This shaft takes a mower's power from a belt pulley to a bevel wheel. Positions run along its axis from the wheel's cone apex, where the next shaft's axis crosses.

- Bevel wheel, 30 mm bore: 40 to 73, then a 1 mm shim.
- Bearing 6206: 74 to 90.
- Bearing 6306: 177 to 196.
- Grey iron pulley, 30 mm bore: 196 to 260.
- The housing between the bearings has a 54 mm bore.
- Keep at least 10 mm from the crossing axis; a cover stands at 293.

Wheel and pulley must both be clamped endways and come off without disturbing the housing. The shaft carries 135 Nm at 1,080 rpm, and 237 Nm when the belts slip. They pull sideways with 3.8 kN at 246.5. Oil at the wheel end, a seal at the pulley end. 400 a year.

The overhung belt pull decides the section. At the middle of the outer bearing it bends the shaft with 3.8 kN × 60 mm = 228 Nm, or 86 MPa in 30 mm diameter, reversing with every turn. I use 42CrMo4, turned, with the seats ground to 30.01 mm so that the bearings' inner rings sit tight.

Between the bearings the shaft is 38 mm, which gives each inner ring a shoulder at 90 and 177. At 177 the belts still bend the shaft with 207 Nm, or 78 MPa, and a fatigue crack could start in a sharp inner corner. Both shoulders therefore have a 0.6 mm radius in that corner. It holds the peak to about 2.7 × 78 = 211 MPa, which 42CrMo4 bears in lasting reversed bending, and it clears the 1 mm corners of the inner rings. Both ends carry M20 × 1.5 threads for nuts that clamp wheel and pulley against the bearings. Each seat stops 1 mm inside the hub's face, so the nut presses on the hub and not on the shaft.

The wheel has an 8 × 7 × 28 mm key. The pulley's is 56 mm long, because grey iron is weaker: when the belts slip, 15.8 kN on 48 × 3 mm is 110 MPa. Both keyways are 4 mm deep with round ends. Centres in the ends serve for turning and grinding. The shaft runs from 12 to 288.

CAD program (CadQuery, mm):

```python
"""Input shaft."""

from math import radians, tan
import cadquery as cq

SMALL_BORE = 30
SMALL_W = 16
PULLEY_W = 19
K6 = 0.01
SMALL_COLLAR = 38
CORNER_R = 0.6  # clears the 1 mm corners of the inner rings
SEAL_W = 8
KEYS = {SMALL_BORE: (8, 7, 4)}  # DIN 6885 A: width, height, depth in the shaft
SMALL_KEY = 28
SMALL_PULLEY_KEY = 56
STUD_D = 20
STUD_L = 28
CENTRE_DEPTH = 5  # 60 degree centres in both ends
WHEEL_TOE = 40
WHEEL_BACK = 74
HUB_END = 260
HOUSING_END = 205
INPUT_OUTER = HOUSING_END - SEAL_W - 1
INPUT_SHAFT = (WHEEL_TOE - STUD_L, [(STUD_D, WHEEL_TOE + 1), (SMALL_BORE + K6, WHEEL_BACK + SMALL_W), (SMALL_COLLAR, INPUT_OUTER - PULLEY_W), (SMALL_BORE + K6, HUB_END - 1), (STUD_D, HUB_END + STUD_L)],
               [(SMALL_BORE, WHEEL_BACK - 16, SMALL_KEY), (SMALL_BORE, (INPUT_OUTER + HUB_END) / 2, SMALL_PULLEY_KEY)])
UP = (0, 0, 1)
RIGHT = (1, 0, 0)


def revolved(points):
    """Half section through the axis, as (radius, z), turned about Z."""
    return cq.Workplane("XZ").polyline(points).close().revolve(360, (0, 0, 0), (0, 1, 0))


def centre_hole(z, way):
    return revolved([(0, z), (CENTRE_DEPTH * tan(radians(30)), z), (0, z - way * CENTRE_DEPTH)])


def shaft_outline(start, steps):
    """From end to end, with a 1 mm chamfer on the outer edge of each end and shoulder."""
    points, sizes = [(0, start)], [0, *(d for d, _ in steps), 0]
    for k, (d, end) in enumerate(steps):
        points += [(d / 2 - 1, start), (d / 2, start + 1)] if d > sizes[k] else [(d / 2, start)]
        points += [(d / 2, end - 1), (d / 2 - 1, end)] if d > sizes[k + 2] else [(d / 2, end)]
        start = end
    return points + [(0, start)]


def key_seat(seat, z):
    return cq.Plane(origin=(seat / 2 - KEYS[seat][2], 0, z), xDir=UP, normal=RIGHT)


def make_shaft(start, steps, keys):
    shaft = revolved(shaft_outline(start, steps))
    for z, way in ((start, -1), (steps[-1][1], 1)):
        shaft = shaft.cut(centre_hole(z, way))
    for seat, z, length in keys:
        width, height, _ = KEYS[seat]
        shaft = shaft.cut(cq.Workplane(key_seat(seat, z)).slot2D(length, width).extrude(height))
    return shaft


def round_corners(shaft):
    """Rounds the inner corner between each bearing seat and its shoulder, against fatigue."""
    r = SMALL_BORE / 2 + 1
    for z in (WHEEL_BACK + SMALL_W, INPUT_OUTER - PULLEY_W):
        corner = cq.selectors.BoxSelector((-r, -r, z - 0.1), (r, r, z + 0.1), boundingbox=True)
        shaft = shaft.edges(corner).fillet(CORNER_R)
    return shaft


result = round_corners(make_shaft(*INPUT_SHAFT))
```
